A portable radio repeater has a frame bent from one length of 6 mm rod, and the rod's two free ends finish side by side at the top. They need a piece that ties them together and gives people something blunt to pick the repeater up by.

Datum is a line across the rods, 12 mm below their ends. From there the rods run straight up, parallel, with their axes at ±40 mm. Bending scatter may put their spacing out by 0.7 mm.

The repeater weighs about 1.1 kg; allow 30 N for a snatched lift. It stands outdoors in dust and sun, and the piece is never taken off again. One is made a year.

For one small piece with blind sockets I choose PA12, printed from powder. It is tough and light and needs no tool.

The cap is a flat arch, 94 mm wide, 34 mm high and 12 mm thick, with no corner at the top where a hand takes hold.

Two sockets, 12 mm deep, take the rod ends. They are slots, 7 mm across the frame and 6.2 mm front to back, so a frame 0.7 mm out of spacing still goes in. Epoxy fills the gap. On 2 × π × 6 × 12 = 450 mm² of rod surface, 30 N shear the glue with under 0.1 MPa.

The low arch has a price: from about 8 mm up, the sockets break through its curved sides, and the corner of each rod end shows by up to 2 mm. These corners must be rounded off before gluing.

The part in FreeCAD (millimetres):

```python
"""Repeater cap. x runs across the frame and y up the rods; the datum line across the rods lies at y = CAP_AT."""

import FreeCAD as App
import Part
from FreeCAD import Vector

WIRE_D = 6
WIRE_TOP_X = 40
CAP_AT = 296
CAP_SLOT = 7  # the cap's two sockets are slotted, since the bent frame's ends stray by 0.7; epoxy fills them


def make_socket(x):
    r = (WIRE_D + 0.2) / 2
    d = CAP_SLOT / 2 - r
    a = Vector(x - d, CAP_AT, -r)
    b = Vector(x + d, CAP_AT, -r)
    c = Vector(x + d, CAP_AT, r)
    e = Vector(x - d, CAP_AT, r)
    wire = Part.Wire([
        Part.LineSegment(a, b).toShape(),
        Part.Arc(b, Vector(x + CAP_SLOT / 2, CAP_AT, 0), c).toShape(),
        Part.LineSegment(c, e).toShape(),
        Part.Arc(e, Vector(x - CAP_SLOT / 2, CAP_AT, 0), a).toShape(),
    ])
    return Part.Face(wire).extrude(Vector(0, 12, 0))


def make_repeater_cap():
    left = Vector(-WIRE_TOP_X - 7, CAP_AT, -6)
    top = Vector(0, CAP_AT + 34, -6)
    right = Vector(WIRE_TOP_X + 7, CAP_AT, -6)
    profile = Part.Wire([
        Part.Arc(left, top, right).toShape(),
        Part.LineSegment(right, left).toShape(),
    ])
    cap = Part.Face(profile).extrude(Vector(0, 0, 12))
    return cap.cut([make_socket(-WIRE_TOP_X), make_socket(WIRE_TOP_X)])


result = make_repeater_cap()
Part.show(result)
```
